The housing of a small spray pump inside a flooded pool toy. It holds the motor above, surrounds the impeller and lifts the water to a nozzle. Datum: the motor's upright axis and the tops of two mounting posts (z 0), mm.

- Posts: 10.6 to each side of the axis, for 2 mm tapping screws.
- Motor pod, shaft down: 10.9 across at its shoulder, which rests at z 8.0, and 11.2 at its widest. Its 6 mm nose reaches down to z 5.8. A lug 1.6 wide starts at z 13.9 on one side and must stop it turning. The pod is glued in.
- Impeller: 11.5 across, from z 1.2 to 5.2, with a 3.4 mm hub that reaches down to z 0.1, put in from below. It turns anticlockwise, seen from above. A glued cover then closes the underside.
- Nozzle: its 4.7 mm socket slips 4 deep over an outlet 12 ahead of the axis, whose top is at z 30.4.
- Pressure 0.15 bar; 100,000 a year.

One moulding does all three jobs, so only the pod, the cover and the nozzle need sealed joints. It is injection moulded ABS, which glues well.

The chamber is 13 mm across and 6.8 mm high, with about 0.7 mm round the impeller. A 3.2 mm channel leaves it on a tangent, so the spinning water runs straight toward the riser. Chamber and channel are open below. The riser's bore widens downward from 2.4 mm, so one core forms the whole waterway and draws out at the bottom.

The riser is 4.6 mm outside at its top, which leaves 0.1 mm for glue in the nozzle's socket.

Above the chamber's 1.2 mm roof stands a socket 8 mm tall for the pod. A slot 1.8 mm wide in its wall takes the lug against the motor's reaction. The roof has a hole for the pod's nose, so the shaft is centred close to the impeller.

Two ears, 1.5 mm thick, reach the posts.

The part in OpenSCAD (millimetres):

```openscad
// Pump body.
//
// x runs aft, y to starboard, z up. The brief's datum lies at x 104, y 0, z -18.4.

$fn = 96;
EPS = 0.01;

THIN = 1.2;
CORE_DRAFT = 0.6;
LEAD_IN = 0.3;
FIT = 0.1;
SIDES = [1, -1];
CLEAR_D = 2.3;
EAR_D = 6;
EAR_T = 1.5;
POD_D = 11.2;
POD_NOSE_D = 6;
LUG_Z = [-15.3, -4.7];
LUG_W = 1.6;
NOZZLE_X = 92;
PUMP_X = 104;
PUMP_Z = -9.2;  // z of the motor's face
CHAMBER_D = 13;
CHANNEL_W = 3.2;
PUMP_BASE = -18.4;
PUMP_SOCKET = 8;
PUMP_SCREW_Y = 10.6;
RISER_TOP = 12;
RISER_D = 4.6;
RISER_BORE = 2.4;

// An upright boss or cored hole, d across at z0, that widens by its draft toward z1.
module taper(x, y, z0, z1, d, draft = CORE_DRAFT) {
    wide = d / 2 + abs(z1 - z0) * tan(draft);
    translate([x, y, min(z0, z1)])
        cylinder(h = abs(z1 - z0), r1 = z0 < z1 ? d / 2 : wide, r2 = z0 < z1 ? wide : d / 2);
}

// An upright hole from its mouth down through its floor, with a lead-in.
module bore(x, y, mouth, floor, d) {
    translate([x, y, 0])
        rotate_extrude()
            polygon([
                [0, mouth + EPS],
                [d / 2 + LEAD_IN, mouth + EPS],
                [d / 2 + LEAD_IN, mouth],
                [d / 2, mouth - LEAD_IN],
                [d / 2, floor - EPS],
                [0, floor - EPS]
            ]);
}

// A box between two values of each of x, y and z.
module block(x, y, z) {
    translate([x[0], y[0], z[0]])
        cube([x[1] - x[0], y[1] - y[0], z[1] - z[0]]);
}

// The pod's radius at z, counted down the shaft from the motor's face. It is widest at the top of its lug, where its mould parts.
function pod_radius(z) = POD_D / 2 - abs(z - LUG_Z[0]) * tan(CORE_DRAFT);

POD_SHOULDER = THIN;
PUMP_ROOF = PUMP_Z - POD_SHOULDER;

// The pump's chamber, with the channel that leaves it on a tangent for the riser. It narrows by its draft toward z1.
module volute(grown, z0, z1) {
    reach = PUMP_X - NOZZLE_X;
    off = (CHAMBER_D - CHANNEL_W) / 2 - FIT;
    angle = asin(off / reach);
    length = sqrt(reach ^ 2 - off ^ 2);
    lean = (z1 - z0) * tan(CORE_DRAFT);
    chamber_r = CHAMBER_D / 2 + grown;
    channel_r = CHANNEL_W / 2 + grown;

    translate([PUMP_X, 0, z0])
        cylinder(h = z1 - z0, r1 = chamber_r, r2 = chamber_r - lean);
    translate([NOZZLE_X, 0, z0])
        rotate([0, 0, angle])
            hull()
                for (along = [0, length])
                    translate([along, 0, 0])
                        cylinder(h = z1 - z0, r1 = channel_r, r2 = channel_r - lean);
}

module pump_passage() {
    volute(0, PUMP_BASE - EPS, PUMP_ROOF - THIN);
    taper(NOZZLE_X, 0, RISER_TOP + EPS, PUMP_ROOF - THIN - EPS, RISER_BORE);
}

module ears() {
    hull()
        for (side = SIDES)
            translate([PUMP_X, side * PUMP_SCREW_Y, PUMP_BASE])
                cylinder(h = EAR_T, d = EAR_D);
}

module riser() {
    translate([NOZZLE_X, 0, 0])
        rotate_extrude()
            polygon([
                [0, PUMP_ROOF - EPS],
                [RISER_D / 2 + (RISER_TOP - PUMP_ROOF) * tan(CORE_DRAFT), PUMP_ROOF - EPS],
                [RISER_D / 2 + LEAD_IN * tan(CORE_DRAFT), RISER_TOP - LEAD_IN],
                [RISER_D / 2 - LEAD_IN, RISER_TOP],
                [0, RISER_TOP]
            ]);
}

difference() {
    union() {
        volute(THIN + FIT, PUMP_BASE, PUMP_ROOF);
        ears();
        taper(PUMP_X, 0, PUMP_ROOF + PUMP_SOCKET, PUMP_ROOF - EPS, POD_D + 2 * THIN);
        riser();
    }
    pump_passage();
    taper(PUMP_X, 0, PUMP_ROOF, PUMP_ROOF + PUMP_SOCKET + EPS, 2 * pod_radius(POD_SHOULDER) + FIT);
    taper(PUMP_X, 0, PUMP_ROOF + PUMP_SOCKET - 2 * LEAD_IN, PUMP_ROOF + PUMP_SOCKET + EPS, POD_D - 2 * LEAD_IN, 45);
    bore(PUMP_X, 0, PUMP_ROOF, PUMP_ROOF - THIN, POD_NOSE_D + FIT);
    block(
        [PUMP_X - LUG_W / 2 - FIT, PUMP_X + LUG_W / 2 + FIT],
        [0, POD_D],
        [PUMP_Z - LUG_Z[1] - 2 * FIT, PUMP_ROOF + PUMP_SOCKET + EPS]
    );
    for (side = SIDES)
        bore(PUMP_X, side * PUMP_SCREW_Y, PUMP_BASE + EAR_T, PUMP_BASE, CLEAR_D);
}
```
